Three joints in each robot arm need a guard between the wiring and the spinning motor shaft. The same part carries the joint's output angle to an encoder at the rear. With 500 arms that is 1500 a year.

Distances run back from the joint's front plane:
- Output flange: a 16.96 mm press bore from 3 to 21 mm, with a step at 3 mm.
- Seal lip for a 17 mm shaft at 42 to 45 mm, turning with the motor at up to 2500 rpm.
- Hollow motor shaft, 19 mm bore, from 45 to 123 mm.
- Bearing 6803, 17 mm bore, at 128.5 to 133.5 mm, a push fit.
- Encoder ring, 16.98 mm press bore, at 133.5 to 137.5 mm.

The harness needs at least 12 mm clear inside its grommets. The rear grommet plugs into this part and is made for a 14 mm bore. The part turns up to 175° each way. Grease is present at the front.

Every neighbour that touches the part asks for about 17 mm, so one plain diameter serves press fit, seal, bearing and encoder ring. I saw the part from 304 stainless tube, have its outside hard chromed and grind it to 17 mm. The seal lip runs on it at π x 0.017 x 2500 / 60 = 2.2 m/s, which needs a hard, ground, rust-free surface. Plain 304 is too soft: about 200 HB, where a rubber lip wants 45 HRC, or some 420 HB. The lip would wear a groove and let grease past. Hard chrome is well above 45 HRC. It should be at least 0.03 mm thick, so I grind the steel to 16.9 mm before it is chromed: (17 - 16.9) / 2 = 0.05 mm of chrome stays on.

The bore is 14 mm. That leaves a 1.5 mm wall, and 1 mm all round inside the motor shaft.

The length is 134.5 mm, from the flange's step to the rear face of the encoder ring. The front end is held by 0.04 mm of interference over about 16 mm.

Both ends have a taper of about 15°, 1.1 mm long and 0.3 mm deep. It starts the press fit, but is too shallow for the seal lip. The rear end goes through the seal first and is 16.4 mm across, where a lip for a 17 mm shaft wants a lead-in from about 15 mm. The edge can cut the lip. A taper of 15° down to 15 mm would be 1 / tan 15° = 3.7 mm long, and take nearly all of the encoder ring's 4 mm seat. So the tube goes in with a smooth plastic plug in its rear bore, flush with the edge at 16.4 mm and tapered down to 14 mm. It is drawn out at the rear before the grommet goes in. The plug is a tool for the assembly bench, and the assembly instructions must call for it.

The part in FreeCAD (millimetres):

```python
"""Large cable tube."""

import FreeCAD as App
import Part
from FreeCAD import Vector

RING_HEIGHT = 4
READER_HEIGHT = 2.5
TUBE_STEP = 3
TUBE_TAPER = (0.3, 1.1)


class Large:
    """Joints 1 to 3. z runs from the mouth to the cap, x toward the branch; round sizes are radii."""

    # Encoders and drive board
    tube, tube_bore = 8.5, 7
    plate_z = (126, 131)


def tube_end(j):
    return j.plate_z[1] + READER_HEIGHT + RING_HEIGHT


def cable_tube(j):
    """Both ends have a taper of 15 degrees. The front one leads it into the output flange; the rear one needs a tapered plug to pass the seal lip."""
    (step, length), end = TUBE_TAPER, tube_end(j)
    front = Part.makeCone(j.tube - step, j.tube, length, Vector(0, 0, TUBE_STEP))
    middle = Part.makeCylinder(j.tube, end - TUBE_STEP - 2 * length, Vector(0, 0, TUBE_STEP + length))
    rear = Part.makeCone(j.tube, j.tube - step, length, Vector(0, 0, end - length))
    bore = Part.makeCylinder(j.tube_bore, end - TUBE_STEP + 2, Vector(0, 0, TUBE_STEP - 1))
    return middle.multiFuse([front, rear]).removeSplitter().cut(bore)


j = Large

result = cable_tube(j)  # finished sizes, over 0.05 of hard chrome on the outside
Part.show(result)
```
